- Leads a bundle of wires into the end of a turning hollow shaft, so that they bend round nothing that turns.
- Datum: the shaft's end face, positive away from the shaft. The bore is 7 mm. A nut and magnet round the shaft, 14 mm across, end level with it.
- The shaft turns 175° each way.
- A still circuit board with a 15 mm hole surrounds it, its face at -0.7 mm. Two M2 screws hold the board, 12.7 mm either side of the axis.
- A still plastic sheet lies across at +3.8 mm. The wires come in sideways between, and need 2.5 mm there.
- Six wires: a soft bundle of 1.6 mm, two of 1.4 mm and three of 0.8 mm. Their plugs are already on.
- 20,000 a year, -10 to 40 °C.

The guide stands still, lines the shaft's mouth and covers the nut. PA6 is slippery and tough, and moulding gives the rounded mouth directly.

A sleeve 6.4 mm in diameter reaches 5.7 mm into the bore from a shield at +0.3 mm, with 0.3 mm of air all round. Its 5.1 mm bore has 20 mm² for wires that fill 6.6 mm², so they can shift as they twist. The mouth is rounded at 1 mm, where they turn the corner.

The shield is 15 mm across and 0.8 mm thick, and clears nut and magnet by 0.3 mm. Its face lies at +1.1 mm, which leaves 2.7 mm to the sheet.

Since the plugs are on, a 1.5 mm slit runs down one side. The wires slip in one by one, and the soft bundle gives a little. Two ears, 1.8 mm thick, go under the board's own screws, so no further fastening is needed.

CAD program (build123d, mm):

```python
"""Harness guide. It stands still in the pan shaft's mouth and over its nut, so that the harness bends round nothing that turns; its slit slips over the leads.

The shaft's end face lies at z = 17, and z runs away from the shaft."""

import math
from collections import namedtuple
from build123d import *

THIN_BOARD = 1.0
Bearing = namedtuple("Bearing", "name d width flange_d flange_t inner_d")
F6800 = Bearing("F6800ZZ", 19, 5, 21, 1, 12.6)
Motor = namedtuple("Motor", "stator stack bearing floor nose screw_r lift")
LARGE = Motor(35, 5, F6800, 1.5, 0, 13.5, 2.5)
STACK_GAP = 3.2
COIL_H = 1.2
WEB_T = 1.5
WAVE_T = 0.5
NUT_FLANGE = 1.2
RING_T = 1.5
DRIVER_SCREW_R = 12.7
SLEEVE_D, SLEEVE_BORE, SLEEVE_L, SLEEVE_LIP, SLEEVE_SLIT = 6.4, 5.1, 6, 1, 1.5  # the fixed harness guide in the pan shaft
SHIELD_R, SHIELD_T, SHIELD_GAP, EAR_W = 7.5, 0.8, 0.3, 4.8
BOARD_HOLE = 2.2
POST_D = 4.8
DRAFT = 2.5
UP, DOWN = (0, 0, 1), (0, 0, -1)
CUT = Mode.SUBTRACT


def lean(degrees):
    return math.tan(math.radians(degrees))


def pair(x, y):
    return [(-x, y), (x, y)]


def seats(points, z, way=UP, on=Plane.XY):
    """A plane at each point, its z looking out of the work."""
    return [Plane(on.location * Plane((x, y, z), x_dir=(1, 0, 0), z_dir=way).location) for x, y in points]


def stack_at(motor):
    return motor.floor + STACK_GAP


def web_at(motor):
    return stack_at(motor) + motor.stack + COIL_H + 0.4


def web_back(motor):
    return web_at(motor) + WEB_T


def nut_at(motor):
    return web_back(motor) + motor.bearing.flange_t + WAVE_T


def shaft_end(motor):
    return nut_at(motor) + NUT_FLANGE + RING_T


def driver_at(motor):
    return web_back(motor) + motor.lift


DRIVER_POINTS = pair(DRIVER_SCREW_R, 0)


def turned(points, on=Plane.XY, mode=Mode.ADD):
    """Revolves an outline of (radius, height) about the plane's z."""
    with BuildSketch(Plane(on.location * Plane.XZ.location)) as outline:
        Polygon(*points, align=None)
    revolve(outline.sketch, Axis(on.origin, on.z_dir), mode=mode)


def ring(inner, outer, low, high, on=Plane.XY, mode=Mode.ADD):
    turned([(inner, low), (outer, low), (outer, high), (inner, high)], on, mode)


def block(xs, ys, zs, on=Plane.XY, mode=Mode.ADD):
    with Locations(on.location * Pos(*(sum(span) / 2 for span in (xs, ys, zs)))):
        Box(*(abs(span[1] - span[0]) for span in (xs, ys, zs)), mode=mode)


def post(seat, length, d=POST_D, draft=DRAFT, mode=Mode.ADD):
    turned([(0, 0), (d / 2, 0), (d / 2 + length * lean(draft), -length), (0, -length)], seat, mode)


def holes(points, d, low, high, on=Plane.XY):
    for seat in seats(points, 0, on=on):
        ring(0, d / 2, low, high, seat, CUT)


SHIELD_AT = shaft_end(LARGE) + SHIELD_GAP
EAR_AT = driver_at(LARGE) + THIN_BOARD

bore, outer, taper, face = SLEEVE_BORE / 2, SLEEVE_D / 2, SLEEVE_L * lean(0.6), SHIELD_AT + SHIELD_T
with BuildPart() as guide:
    with BuildSketch(Plane.XY.offset(SHIELD_AT)):
        Circle(SHIELD_R)
        Rectangle(2 * DRIVER_SCREW_R - EAR_W + 1, EAR_W - 1.2)
    extrude(amount=SHIELD_T)
    for seat in seats(DRIVER_POINTS, EAR_AT, DOWN):  # ears under the driver board's screws
        post(seat, face - EAR_AT, EAR_W)
    turned([(0, SHIELD_AT - SLEEVE_L), (outer - taper, SHIELD_AT - SLEEVE_L), (outer, SHIELD_AT), (0, SHIELD_AT)])
    turned([(0, SHIELD_AT - SLEEVE_L), (bore - taper, SHIELD_AT - SLEEVE_L), (bore, face), (0, face)], mode=CUT)
    fillet(guide.edges().group_by(Axis.Z)[-1].filter_by(GeomType.CIRCLE).sort_by(SortBy.RADIUS).filter_by(lambda edge: abs(edge.arc_center.X) < 1)[0], SLEEVE_LIP)
    block((-SLEEVE_SLIT / 2, SLEEVE_SLIT / 2), (-SHIELD_R, 0), (SHIELD_AT - SLEEVE_L, face), mode=CUT)
    holes(DRIVER_POINTS, BOARD_HOLE, EAR_AT, face)

result = guide.part
```
